Design the moving half of the elbow hinge in an adjustable arm support. Zero is the hinge axis, z along it, y toward the hand. It turns 0 to 90 degrees in a fork whose gap runs from z -16 to 13.5 and whose floor is at y -14.15; the cheeks are rounded to 14 mm radius. It must stop itself at both ends on that floor.

An M8 screw runs along the axis in a bronze bush, 12 outside and 20 long. From below, a jaw pushes three 3 mm pins in by 3 mm, at 10.5 mm radius and 240, 270 and 300 degrees, to lock it each 30 degrees. A return spring of 11 mm outside sits round the screw under the bush. The forearm bar, 25 x 40 outside and 21 x 36 inside, starts at y 18 and has M5 screws from top and bottom at y 37. The locked joint holds 12 N m. Yearly need: 500.

Hinge, stops and bar end come from one block of 6061, milled in three set-ups. The body is 29.2 thick and 28 wide, filling the fork but for 0.3 mm.

One corner behind the axis is left square. That heel meets the fork's floor and stops the arm straight. The other corner is rounded about the axis at 14 mm, so the arm can swing that way until its flank lands on the floor at 90 degrees.

Six index holes, 3.1 mm and 3.5 deep, serve all four settings, with three pins always engaged. At 12 N m each pin carries 12/(3 x 0.0105) = 380 N, about 42 MPa on the hole. The 12 mm bore goes right through: the bush fills the top, and the space below it holds the spring.

A 3.5 mm flange covers the bar's end. Beyond it a 20.7 x 35.7 spigot enters the bar by 32 mm, tapped M5 on both sides.

The part in CadQuery (millimetres):

```python
"""Hinge tongue."""

import math
import cadquery as cq

PITCH = {2: 0.4, 3: 0.5, 4: 0.7, 5: 0.8, 6: 1, 8: 1.25, 10: 1.5, 12: 1.5}  # metric coarse, but M12 is fine
EDGE = 0.5  # lead-in chamfer on the spigot's end

BAR_W = 25
BAR_H = 40
BAR_WALL = 2
HINGE_R, HINGE_HALF, HINGE_RANGE = 14, 22, 90
FORK_GAP = (-16, 13.5)
TONGUE_FLANGE = (14.5, 18)
SPIGOT_L = 32
SPIGOT_SCREW = 19
HINGE_STEP, JAW_PIN, JAW_PIN_OUT, JAW_PIN_R, JAW_PIN_ANGLES = 30, (3, 8), 3, 10.5, (240, 270, 300)
SPIGOT = (BAR_W - 2 * BAR_WALL - 0.3, BAR_H - 2 * BAR_WALL - 0.3, 2.5)
TONGUE_Z = (FORK_GAP[0] + 0.3, FORK_GAP[1])
HINGE_BUSH = (8.1, 12, 20)
SCREW_D, SCREW_DEPTH = 5, 10


def spigot(start):
    """The end that enters a bar."""
    return (
        cq.Workplane("XZ", origin=(0, start, 0))
        .rect(SPIGOT[0], SPIGOT[1])
        .extrude(-SPIGOT_L)
        .edges("|Y")
        .fillet(SPIGOT[2])
        .faces(">Y")
        .edges()
        .chamfer(EDGE)
    )


# the square heel stops the arm straight
mid = HINGE_R * math.sqrt(0.5)
tongue = (
    cq.Workplane("XY", origin=(0, 0, TONGUE_Z[0]))
    .moveTo(HINGE_R, TONGUE_FLANGE[0])
    .lineTo(-HINGE_R, TONGUE_FLANGE[0])
    .lineTo(-HINGE_R, 0)
    .threePointArc((-mid, -mid), (0, -HINGE_R))
    .lineTo(HINGE_R, -HINGE_R)
    .close()
    .extrude(TONGUE_Z[1] - TONGUE_Z[0])
    .edges("|Z and >X and <Y")
    .fillet(0.5)
)

flange = cq.Workplane("XY", origin=(0, sum(TONGUE_FLANGE) / 2, 0)).box(
    2 * HINGE_R, TONGUE_FLANGE[1] - TONGUE_FLANGE[0], 2 * HINGE_HALF
)
tongue = tongue.union(flange).union(spigot(TONGUE_FLANGE[1]))

# hinge bush
tongue = tongue.cut(
    cq.Workplane("XY", origin=(0, 0, TONGUE_Z[0])).circle(HINGE_BUSH[1] / 2).extrude(TONGUE_Z[1] - TONGUE_Z[0])
)

# A blind thread has two pitches of drilled hole under it.
pitch = PITCH[SCREW_D]
for s in (-1, 1):
    mouth = cq.Workplane("XY", origin=(0, TONGUE_FLANGE[1] + SPIGOT_SCREW, s * SPIGOT[1] / 2))
    tongue = tongue.cut(mouth.circle(SCREW_D / 2).extrude(-s * SCREW_DEPTH))
    tongue = tongue.cut(mouth.circle((SCREW_D - pitch) / 2).extrude(-s * (SCREW_DEPTH + 2 * pitch)))

# flat-bottomed index holes for the jaw pins
first = JAW_PIN_ANGLES[0] - HINGE_RANGE
span = JAW_PIN_ANGLES[-1] - first
tongue = tongue.cut(
    cq.Workplane("XY", origin=(0, 0, TONGUE_Z[0]))
    .polarArray(JAW_PIN_R, first, span, span // HINGE_STEP + 1)
    .circle((JAW_PIN[0] + 0.1) / 2)
    .extrude(JAW_PIN_OUT + 0.5)
)

result = tongue
```
